Turning a hand lever on a sewing head reverses the stitch. The lever turns a shaft, and this crank at the shaft's end passes the motion to a link.
- Shaft: 12 mm, ground. It has a flat 1 mm deep and 8 mm long, centred 6 mm from its end and facing away from the link's pin.
- Link's pin: a shoulder screw with an M5 thread, 40 mm from the shaft's axis. The link swings against the crank's outer face, and neither shaft nor crank may stand out there.
- Moment from the hand: 4 Nm both ways.
- The crank must come off for service and go back at the same angle.
- Oil mist and lint are present.
- Number a year: 20.

A removable crank that keeps its angle needs a set screw on the shaft's flat. It is an M6, in the middle of a 12 mm thick hub, so the crank's outer face is flush with the shaft's end and the link has free room.

4 Nm at 40 mm gives 100 N at the pin. C45 holds both threads well, and blackening is enough protection in oil mist.

The shape is a taut outline round two circles: 13 mm radius at the hub, which leaves 7 mm of thread for the set screw, and 7 mm at the pin. Beside the hub the arm is about 22 mm wide, so bending gives 100 x 27 / (12 x 22² / 6) = 2.8 MPa. The thickness comes from the screw, not from strength.

It is milled from plate with the bore reamed. The set screw's hole enters from the side away from the pin, where the flat lies.

CAD program (CadQuery, mm):

```python
"""Lever crank."""

import math
import cadquery as cq

LEAD_IN = 0.4
LEVER_D = 12
HUB_WALL = 7
CRANK_T = 12
EYE_R = 7
ROCK_CRANK = 40


def polar(point, length, angle):
    return point[0] + length * math.cos(math.radians(angle)), point[1] + length * math.sin(math.radians(angle))


length = ROCK_CRANK
bore = LEVER_D
hub_r = bore / 2 + HUB_WALL
hub = (0, 0)
eye = (length, 0)
leave = math.degrees(math.acos((hub_r - EYE_R) / length))

lever = (
    cq.Workplane("XY")
    .moveTo(*polar(hub, hub_r, leave))
    .threePointArc((-hub_r, 0), polar(hub, hub_r, -leave))
    .lineTo(*polar(eye, EYE_R, -leave))
    .threePointArc((length + EYE_R, 0), polar(eye, EYE_R, leave))
    .close()
    .extrude(CRANK_T)
)

# An H7 bore with its lead-in.
lever = (
    lever.faces(">Z")
    .workplane(origin=(0, 0, CRANK_T))
    .cskHole(bore, bore + 2 * LEAD_IN, 90)
)

lever = lever.cut(
    cq.Workplane("YZ", origin=(0, 0, CRANK_T / 2))
    .circle(6 / 2)
    .extrude(-(bore / 2 + HUB_WALL + 1))
)

lever = lever.faces(">Z").workplane(origin=(length, 0, CRANK_T)).hole(5)

result = lever
```
